Please design the rear cover of a motor's encoder: IP65, splashed with coolant, knocked about in parcels, 10,000 a year.

z 0 is the encoder base's rear face; x and y run from the motor's axis, y up. The base is 84.6 across, 6.5 thick, with a centring rim 72.2 across and 2 high. A rubber ring lies in a groove just outside the rim and follows a 37 wide tab that rises to y 50.7. Four M3 screws come through the base from the front at x ±22.5, y ±37. Four other M3 screws, with 5.5 mm heads at x ±30.8, y ±30.8, hold the base to the motor and must stay reachable from behind.

Inside: a 66 mm circuit board with parts up to z 25.3, and ten wires. On top: a receptacle facing up, axis at z 13.5, flange 38 square, four holes 29.4 square, barrel 28.6 across reaching 9 down with its contacts; its gasket's underside is at y 59.

Drum, connector seat and screw pilots can all come from one tool, so I mould it in PBT-GF30, which stands coolant and needs no paint. Walls are 3 mm for the knocks.

The drum is 78.6 across and 33 deep; its 72.6 mm inside drops over the base's rim. The foot is a cross with arms 55 wide, which leaves the corners open so that a key reaches the base's four screws. Brass inserts in the foot take the M3 screws from the front, as threads in plastic would wear when the cover is reopened.

The receptacle's flange reaches forward to z −5.5, so its seat overhangs the base's tab. One slide, drawn upward, forms the room for barrel and wires and four pilots for self-tapping screws. The foot is cored out from its front face to avoid sink marks, but a 2 mm land round the hollow stays whole to press on the rubber ring.

The model, in FreeCAD:

```python
"""Encoder cover."""

import math
import FreeCAD as App
import Part
from FreeCAD import Vector

DRAFT = 1
INSERT_D = 4
TAPPING_PILOT = 2.3
BASE_AT = 138.5
END_AT = 178
SIGNAL_AT = 158.5
PAD_HALF = 42.3
BASE_T = 6.5
DRUM_D, FOOT_T, FOOT_ARM, FOOT_R, COVER_WALL = 78.6, 7.2, 27.5, 1.5, 3
SEAT_HALF, SEAT_TOP, SEAT_UNDER = 19, 59, 51
DUCT_HALF, DUCT_TOP, DUCT_R = 15.3, 47.5, 1.5
CHIMNEY_HALF, CHIMNEY_NARROW, CHIMNEY_FLOOR, CHIMNEY_LIP, SEAT_PILOT_DEEP = 15, 11, 53.5, 2, 7
COVER_SCREW_X = 22.5
COVER_SCREW_Y = 37
FOOT_RIM, SEAL_LAND, FOOT_CORE_DEEP, FOOT_PIN_D, FOOT_PIN, INSERT_HOLE_DEEP = 1.7, 2, 4.6, 3, (24.2, 32), 6
SIGNAL = dict(flange=38, thick=2.7, holes=29.4, tall=21.7, thread=31.7, mouth=30.2, bore=27.8, insert=22, barrel=28.6, pin=1.6, sunk=3)
COVER_AT = BASE_AT + BASE_T
COVER_L, SEAT_FROM, SEAT_CENTRE = END_AT - COVER_AT, BASE_AT - COVER_AT, SIGNAL_AT - COVER_AT
Z = Vector(0, 0, 1)


def corners(x, y):
    return [(x, y), (-x, y), (-x, -y), (x, -y)]


COVER_HOLES = corners(COVER_SCREW_X, COVER_SCREW_Y)
SIGNAL_HOLES = corners(SIGNAL["holes"] / 2, SIGNAL["holes"] / 2)


def slope(length, angle=DRAFT):
    return length * math.tan(math.radians(angle))


def rounds(diameter, length, places=((0, 0),), angle=DRAFT):
    """Drafted round pins, with their seams towards +y."""
    pins = []
    for x, y in places:
        pin = Part.makeCone(diameter / 2, diameter / 2 - slope(length, angle), length)
        pin.rotate(Vector(0, 0, 0), Z, 90)
        pin.translate(Vector(x, y, 0))
        pins.append(pin)
    return pins


def line(x1, y1, x2, y2, z):
    return Part.makeLine(Vector(x1, y1, z), Vector(x2, y2, z))


def rounded_block(width, height, radius, length, y=0):
    """A drafted block with rounded corners, centred on (0, y)."""
    a, b = width / 2 - radius, height / 2 - radius
    wires = []
    for z in (0, length):
        r = radius - slope(z)
        wires.append(Part.Wire([
            line(a + r, y - b, a + r, y + b, z),
            Part.makeCircle(r, Vector(a, y + b, z), Z, 0, 90),
            line(a, y + b + r, -a, y + b + r, z),
            Part.makeCircle(r, Vector(-a, y + b, z), Z, 90, 180),
            line(-a - r, y + b, -a - r, y - b, z),
            Part.makeCircle(r, Vector(-a, y - b, z), Z, 180, 270),
            line(-a, y - b - r, a, y - b - r, z),
            Part.makeCircle(r, Vector(a, y - b, z), Z, 270, 360),
        ]))
    return Part.makeLoft(wires, True, True)


def cover_room():
    """What the core forms inside the drum."""
    deep = COVER_L - COVER_WALL
    drum = rounds(DRUM_D - 2 * COVER_WALL, deep)[0]
    duct = rounded_block(2 * DUCT_HALF, DUCT_TOP, DUCT_R, deep, DUCT_TOP / 2)
    return drum.fuse(duct).removeSplitter()


def cover_chimney():
    """What the slide forms in the receptacle's seat: the room for its barrel and wires, and four pilot holes."""
    front, lip, back = SEAT_FROM + COVER_WALL - SEAT_CENTRE, CHIMNEY_LIP - SEAT_CENTRE, COVER_L - COVER_WALL - SEAT_CENTRE - 0.3
    deep = SEAT_TOP - DUCT_TOP + 1
    # drawn with y along the cover's axis and z down into the seat
    barrel = rounded_block(2 * CHIMNEY_HALF, 2 * (-lip - 0.5), 1.5, deep)
    shelf = rounded_block(2 * CHIMNEY_NARROW, -front, 1.5, SEAT_TOP - CHIMNEY_FLOOR, front / 2)  # ends inside the barrel's room
    wires = rounded_block(2 * CHIMNEY_NARROW, back - lip, 1.5, deep, (lip + back) / 2)
    chimney = barrel.fuse(shelf).fuse(wires).removeSplitter()
    pilots = rounds(TAPPING_PILOT + 0.1, SEAT_PILOT_DEEP - 0.5, SIGNAL_HOLES, DRAFT / 2)
    seat = App.Placement(Vector(0, SEAT_TOP, SEAT_CENTRE), App.Rotation(Vector(1, 0, 0), 90))
    return [shape.transformed(seat.toMatrix()) for shape in [chimney] + pilots]


def foot_pocket(half, turn):
    """A drafted pocket between the sealing land and the foot's rim, turned about the axis from +x."""
    land = DRUM_D / 2 - COVER_WALL + SEAL_LAND
    radius = 0.8
    outer = PAD_HALF - FOOT_RIM - radius
    side = half - radius
    inner = math.sqrt((land + radius) ** 2 - side ** 2)
    angle = math.degrees(math.atan2(side, inner))
    wires = []
    for z in (0, FOOT_CORE_DEEP):
        r = radius - slope(z)
        wires.append(Part.Wire([
            line(outer + r, -side, outer + r, side, z),
            Part.makeCircle(r, Vector(outer, side, z), Z, 0, 90),
            line(outer, side + r, inner, side + r, z),
            Part.makeCircle(r, Vector(inner, side, z), Z, 90, 180 + angle),
            Part.makeCircle(land + slope(z), Vector(0, 0, z), Z, -angle, angle),
            Part.makeCircle(r, Vector(inner, -side, z), Z, 180 - angle, 270),
            line(inner, -side - r, outer, -side - r, z),
            Part.makeCircle(r, Vector(outer, -side, z), Z, 270, 360),
        ]))
    pocket = Part.makeLoft(wires, True, True)
    pocket.rotate(Vector(0, 0, 0), Z, turn)
    return pocket


def cover_pockets():
    """They core out the foot, outside the land that seals."""
    pockets = [foot_pocket(FOOT_ARM - FOOT_RIM, turn) for turn in (0, 180)]
    pockets.append(foot_pocket(COVER_SCREW_X - INSERT_D, -90))
    return pockets + rounds(FOOT_PIN_D, FOOT_CORE_DEEP, corners(*FOOT_PIN))


def cover_skin():
    """The cover's outside; z = 0 is the face of its foot."""
    narrow = SEAT_HALF - slope(COVER_L - SEAT_FROM)
    profile = [(-SEAT_HALF, SEAT_FROM), (SEAT_HALF, SEAT_FROM), (narrow, COVER_L), (-narrow, COVER_L)]
    points = [Vector(x, 0, z) for x, z in profile]
    seat = Part.Face(Part.makePolygon(points + points[:1])).extrude(Vector(0, SEAT_TOP, 0))
    # the seat reaches forward over the base's tab
    profile = [(-1, SEAT_FROM - 1), (SEAT_UNDER + slope(1 - SEAT_FROM), SEAT_FROM - 1), (SEAT_UNDER, 0), (-1, 0)]
    points = [Vector(-SEAT_HALF - 1, y, z) for y, z in profile]
    under = Part.Face(Part.makePolygon(points + points[:1])).extrude(Vector(2 * SEAT_HALF + 2, 0, 0))
    skin = seat.cut(under)
    skin = skin.fuse(rounds(DRUM_D, COVER_L)[0]).removeSplitter()
    for size in ((2 * PAD_HALF, 2 * FOOT_ARM), (2 * FOOT_ARM, 2 * PAD_HALF)):
        skin = skin.fuse(rounded_block(*size, FOOT_R, FOOT_T)).removeSplitter()
    rim = [e for e in skin.Edges if isinstance(e.Curve, Part.Circle) and e.CenterOfMass.z > COVER_L - 0.001]
    return skin.makeFillet(1, rim)


cover = cover_skin()
cover = cover.cut(cover_room())
for tool in cover_chimney():
    cover = cover.cut(tool)
for x, y in COVER_HOLES:
    cover = cover.cut(Part.makeCylinder(INSERT_D / 2, INSERT_HOLE_DEEP, Vector(x, y, 0)))
for tool in cover_pockets():
    cover = cover.cut(tool)

result = cover.removeSplitter()
Part.show(result)
```
